A 50 g drone lands on four motor pods, and each needs a soft foot that also closes the hole in its underside. Taking that underside as the datum, the hole is 3 mm across in a floor 0.7 mm thick; above the floor is a well 5.1 mm wide and 1 mm high, where two 0.55 mm motor leads must still pass over the foot. In a bad landing one foot meets a hard floor first, with 0.5 J from a 1 m fall, and 800,000 feet are needed a year, fitted by hand without glue.

The foot has to be soft for landing and for fitting, so it is moulded in TPE. A disc 5.8 mm across and 1.2 mm thick covers the hole and softens the landing, though most of the energy of a 1 m fall still goes into the struts. Its lower edge is broken by 0.2 mm.

A 3 mm stem fills the hole. Above the floor it widens to a 3.8 mm barb, which gives a grip of 0.4 mm all round, and tapers to 2.8 mm at the tip so that it starts easily. The soft barb squeezes through when pushed and strips out of the mould in the same way, without a slide.

The barb is only 0.4 mm high. That leaves 0.6 mm of the well for the 0.55 mm leads.

The model, in FreeCAD:

```python
"""Foot, standing on z = 0. The pod's underside, the brief's datum, is at z = 1.2."""

import FreeCAD as App
import Part
from FreeCAD import Vector

FOOT_D, FOOT_H = 5.8, 1.2
FOOT_STEM, FOOT_BARB, FOOT_NECK, FOOT_TOP = 3, 3.8, 1.9, 2.3  # a push-in bumper's stem

points = [(0, 0), (FOOT_D / 2 - 0.2, 0), (FOOT_D / 2, 0.2), (FOOT_D / 2, FOOT_H), (FOOT_STEM / 2, FOOT_H), (FOOT_STEM / 2, FOOT_NECK),
          (FOOT_BARB / 2, FOOT_NECK), (FOOT_STEM / 2 - 0.1, FOOT_TOP), (0, FOOT_TOP), (0, 0)]
profile = Part.Face(Part.makePolygon([Vector(x, 0, z) for x, z in points]))
foot = profile.revolve(Vector(0, 0, 0), Vector(0, 0, 1), 360)

result = foot
Part.show(result)
```
